Cover the motor controller of a helicopter's camera mount against rain and knocks.

The controller, 36 x 70 x 12 mm, is stuck to a 2 mm metal floor plate, which takes its heat. The plate is 150 x 112 mm with 3 mm corners, and has 3.4 mm holes on a 139 x 101 mm rectangle, reached from below. Cables come up through the plate's middle and arch to 18 mm above it. Above the plate you have 50 mm before the rotor's sweep becomes a worry.

The integrator opens this often to reach the plugs. It shakes with the mount and sees sun, rain and -20 to 55 °C. Quantity: 40 a year.

The floor plate already carries the controller and its heat, so the cover can be a plain lid that lifts off upward and leaves every plug in reach. At forty a year I print it in PA12 powder and dye it black.

Its walls match the plate at 150 x 112 mm and it rises 25 mm above it. With a 2 mm top, 23 mm stay free inside, 5 mm above the cables' arch. The side walls are 2 mm thick as well. The top edge is rounded by 1.2 mm.

Four pillars, 8.5 mm across, stand in the corners over the plate's holes and merge with the walls. Each takes a heat-set M3 insert in a 4 mm hole, 8 mm deep. Brass threads outlast nylon ones when the lid comes off often. The screws enter from below, so the top has no holes for rain to find.

A skirt around the plate keeps rain out of the seam. If the walls just ended flush with the plate's edge, with no gasket or overlap, water running down them could creep in onto the plate. The skirt is 2 mm thick, with 0.5 mm of play on each side, and reaches 3 mm below the plate's underside, so the water drips off clear of the seam. A band 2 mm high, just above the plate, joins it to the walls. That makes the skirt 155 x 117 mm outside and the whole lid 30 mm high, and it still lifts off upward.

CAD program (FreeCAD, mm):

```python
"""Gimbal box."""

import FreeCAD as App
import Part
from FreeCAD import Vector

GIMBAL_BOX = (150, 112, 25)
GIMBAL_BOX_SCREWS = (139, 101)
SIDES = (-1, 1)


def grid(length, width):
    return [(a * length / 2, b * width / 2) for a in SIDES for b in SIDES]


def rounded_box(length, width, height, radius, z0=0):
    """A box centred on the z axis, standing on z0, with rounded upright edges."""
    box = Part.makeBox(length, width, height, Vector(-length / 2, -width / 2, z0))
    upright = [e for e in box.Edges if abs(e.CenterOfMass.z - z0 - height / 2) < 0.001]
    return box.makeFillet(radius, upright)


BOX_WALL = 2
GIMBAL_FLOOR, SKIRT_PLAY, SKIRT_DROP = 2, 0.5, 3  # the floor plate's thickness; the skirt's gap around it and reach below it


def corner_bosses(holes, z0, height):
    """Pillars in a box's corners, for heat-set M3 inserts at one end."""
    return [Part.makeCylinder(8.5 / 2, height, Vector(x, y, z0)) for x, y in grid(*holes)]


def make_gimbal_box():
    length, width, height = GIMBAL_BOX
    cover = rounded_box(length, width, height, 3)
    cover = cover.makeFillet(1.2, [e for e in cover.Edges if e.CenterOfMass.z > height - 0.001])

    # the skirt sheds rain below the plate
    foot = -GIMBAL_FLOOR - SKIRT_DROP
    grow = SKIRT_PLAY + BOX_WALL
    skirt = rounded_box(length + 2 * grow, width + 2 * grow, BOX_WALL - foot, 3 + grow, foot)
    grow = SKIRT_PLAY
    recess = rounded_box(length + 2 * grow, width + 2 * grow, -foot, 3 + grow, foot)
    cover = cover.fuse(skirt).removeSplitter().cut(recess)

    cover = cover.cut(rounded_box(length - 2 * BOX_WALL, width - 2 * BOX_WALL, height - BOX_WALL, 1))
    cover = cover.fuse(corner_bosses(GIMBAL_BOX_SCREWS, 0, height - 1)).removeSplitter()
    cover = cover.cut([Part.makeCylinder(4 / 2, 8, Vector(x, y, 0)) for x, y in grid(*GIMBAL_BOX_SCREWS)])
    return cover.removeSplitter()


result = make_gimbal_box()
Part.show(result)
```
